The spindle of a pipe milling machine needs its worm wheel, 150 a year. The worm is hardened steel, single start, right-hand, module 3, 45 mm pitch diameter, 60 mm from the spindle's axis and at right angles to it. The ratio is 24 to 1.

The wheel sits on a 35 mm spindle that has two opposite key seats for keys 10 x 8. Measured along the spindle from the worm's axis, a spacer touches the wheel at -36 and a sleeve at +26. Both are clamped against it.

It delivers 270 N m at 35 rpm, and must survive a stall at about 600. The gearbox is closed, oil-filled and runs up to 55 K above the air around it. At full torque it runs for 45 minutes at a time; saw cuts, which take up to 0.6 kW of the motor's 1.5 kW, last for hours. It cuts in either direction.

Twenty-four teeth of module 3 on a 60 mm centre distance need a profile shift of 0.5, since 36 + 22.5 leaves 1.5 mm to make up. At 270 N m the teeth carry 270 / 0.036 = 7.5 kN. To spread that I make the rim 32 mm wide and give it a throat, and mill the teeth to the worm's envelope so that they bear in lines across the rim. By my estimate the roots are near their limit at a stall, so that has to be tested.

The hub fills the 62 mm between its neighbours and is 58 mm across. One key alone would press the bronze with about 90 MPa at full torque. Two opposite keyways, counted as one and a half, bring it to 60, and to about 135 at a stall.

Phosphor bronze runs well against the hardened worm. The grade must be CuSn12Ni2: by my estimate a stall shears the roots with 97 MPa, of the 100 that it bears, and plain CuSn12 bears less. The blank is cast centrifugally and turned, the teeth milled, the keyways broached, and the pair run in.

CAD program (FreeCAD, mm):

```python
"""Main wheel. Z runs along the spindle; the worm's axis stands at z = -18, so the hub reaches from -54 to 8."""

import math
import FreeCAD as App
import Part
from FreeCAD import Vector


def polar(radius, angle, about=(0, 0)):
    return (about[0] + radius * math.cos(math.radians(angle)), about[1] + radius * math.sin(math.radians(angle)))


def steps(z, *rows):
    """One side of a turned piece, from z on: (diameter, to z), or (diameter, diameter, to z) for a taper."""
    points = []
    for *d, end in rows:
        points += [p for p in ((d[0] / 2, z), (d[-1] / 2, end)) if p not in points]
        z = end
    return points


def profile(outside, inside=None, edge=0.5):
    """The half section (r, z) of a turned piece, with its square outer edges chamfered."""
    ring = outside + (inside or [(0, outside[0][1]), (0, outside[-1][1])])[::-1]
    points = []
    for k, p in enumerate(ring):
        before, after = ring[k - 1], ring[(k + 1) % len(ring)]
        a, b = Vector(*before) - Vector(*p), Vector(*after) - Vector(*p)
        square = p[0] > 0 and abs(a.dot(b)) < 1e-6 and b.cross(a).z > 0
        if square and edge and min(a.Length, b.Length) > 2.2 * edge:
            a.normalize()
            b.normalize()
            points += [(round(p[0] + v.x * edge, 4), round(p[1] + v.y * edge, 4)) for v in (a, b)]
        else:
            points.append(p)
    return points


def half_section(points):
    return Part.Face(Part.makePolygon([Vector(r, 0, z) for r, z in points + points[:1]]))


KEY_DEPTH = {6: (3.5, 2.8), 8: (4, 3.3), 10: (5, 3.3)}  # DIN 6885: in shaft and hub, by the key's width


def keyway(width, bore, depths=KEY_DEPTH, side=1):
    """A keyway on the +X side of a bore, or on the -X side."""
    reach = bore / 2 + depths[width][1]
    return Part.makeBox(reach, width, 1000, Vector(0 if side > 0 else -reach, -width / 2, -500))


BEARINGS = {"32008": (40, 68, 19), "32007": (35, 62, 18), "32005": (25, 47, 15), "31305": (25, 62, 18.25), "30204": (20, 47, 15.25), "30202": (15, 35, 11.75),  # ISO 355
            "RNA 4905": (30, 42, 17), "6208": (40, 80, 18), "6205": (25, 52, 15)}  # ISO 1206 and ISO 15
WORM_X = -18
MAIN_MODULE, MAIN_TEETH, MAIN_SHIFT, MAIN_CENTRES = 3, 24, 0.5, 60
MAIN_WORM_D = 2 * MAIN_CENTRES - MAIN_MODULE * (MAIN_TEETH + 2 * MAIN_SHIFT)
WORM_BACKLASH = 0.3
THROAT = 0.4
HOB_ADDENDUM, ROOT_ROUND = 1.15, 0.38  # in modules
MAIN_STAGE = (MAIN_MODULE, MAIN_TEETH, MAIN_SHIFT, MAIN_WORM_D, 1)
SPINDLE_KEY = (10, 8, 100, -4)  # two, opposite; counted as one and a half, they press the bronze hub with 60 MPa, and with 135 at a stall
SPINDLE_D = BEARINGS["32007"][0]
MAIN_HUB, MAIN_RIM = (WORM_X - 36, WORM_X + 26), (WORM_X - 16, WORM_X + 16)


def gear_blank(module, teeth, rim, bore, hub=None, hub_d=0):
    rows = [(hub_d, rim[0])] * bool(hub and hub[0] < rim[0]) + [(module * (teeth + 2), rim[1])] + [(hub_d, hub and hub[1])] * bool(hub and hub[1] > rim[1])
    z0, z1 = hub or rim
    return profile(steps(z0, *rows), steps(z0, (bore, z1)))


MAIN_WHEEL = gear_blank(MAIN_MODULE, MAIN_TEETH + 2 * (MAIN_SHIFT + THROAT), MAIN_RIM, SPINDLE_D + 0.04, MAIN_HUB, 58)


def throat(stage):
    """The cove in a worm wheel's rim: the worm's distance, and the cove's radius."""
    module, teeth, shift, worm_d = stage[:4]
    return module * (teeth / 2 + shift) + worm_d / 2, worm_d / 2 - module


def space_foot(stage, z, addendum=1):
    """The radius in a worm wheel to which the worm's tip reaches, z beside the wheel's middle."""
    module, _, _, worm_d, _ = stage
    return throat(stage)[0] - math.sqrt((worm_d / 2 + addendum * module) ** 2 - z**2)


def space_flank(stage, r, z, side=1):
    """The point at radius r of a flank of the tooth space on +X: the furthest that the worm's thread reaches there as it rolls through."""
    module, teeth, _, worm_d, starts = stage
    centres, in_mesh = throat(stage)[0], math.acos(space_foot(stage, z, HOB_ADDENDUM) / r)

    def reached(angle):
        under = centres - r * math.cos(angle)
        half_thread = math.pi * module / 4 + WORM_BACKLASH / 2 - (math.hypot(under, z) - worm_d / 2) * math.tan(math.radians(20))
        advance = side * starts * module / 2 * math.atan2(z, under)
        return angle + (half_thread + advance - r * math.sin(angle)) / (module * teeth / 2)

    return polar(r, side * math.degrees(max(reached(in_mesh * k / 60) for k in range(-60, 61))))


def tooth_space(stage, z, top):
    """That space in section, z beside the wheel's middle and up to the radius top: two flanks and a round root."""
    foot = space_foot(stage, z)
    a, b = ([Vector(*space_flank(stage, foot + (top - foot) * k / 12, z, side), z) for k in range(13)] for side in (1, -1))
    root, out = (a[0] + b[0]) / 2 - Vector(ROOT_ROUND * stage[0], 0, 0), Vector(3, 0, 0)
    flanks = []
    for points in (a, b):
        curve = Part.BSplineCurve()
        curve.interpolate(Points=points, Parameters=[float(k) for k in range(13)])
        flanks.append(curve.toShape())
    outer = Part.makePolygon([a[-1], a[-1] + out, b[-1] + out, b[-1]]).Edges
    return Part.Wire([flanks[0], *outer, flanks[1], Part.Arc(a[0], root, b[0]).toShape()])


def worm_wheel(blank, stage, rim):
    """A throated wheel with a tooth on +X. Its flanks are the worm's envelope, and bear on it in lines across the rim."""
    # Such teeth are plunge-hobbed and their worms ground; here the hob's form is milled with a ball cutter, the worm is polished, and the pair is run in
    teeth, middle, reach, top = stage[1], sum(rim) / 2, (rim[1] - rim[0]) / 2 + 0.3, max(r for r, _ in blank) + 0.6
    origin, axis = Vector(0, 0, 0), Vector(0, 0, 1)
    space = Part.makeLoft([tooth_space(stage, reach * k / 5, top) for k in range(-5, 6)], True, False, False, 8)
    space.translate(Vector(0, 0, middle))
    body = half_section(blank).revolve(origin, axis, 360)
    cove = Part.makeTorus(*throat(stage))
    cove.translate(Vector(0, 0, middle))
    # Half a pitch round, the seams of the turned faces fall into a tooth space
    body.rotate(origin, axis, 180 / teeth)
    cove.rotate(origin, axis, 180 / teeth)
    spaces = [space.rotated(origin, axis, 360 * (k + 0.5) / teeth) for k in range(teeth)]
    return body.cut(cove).cut(spaces)


wheel = worm_wheel(MAIN_WHEEL, MAIN_STAGE, MAIN_RIM)
for side in (1, -1):
    wheel = wheel.cut(keyway(SPINDLE_KEY[0], SPINDLE_D, side=side))

result = wheel
Part.show(result)
```
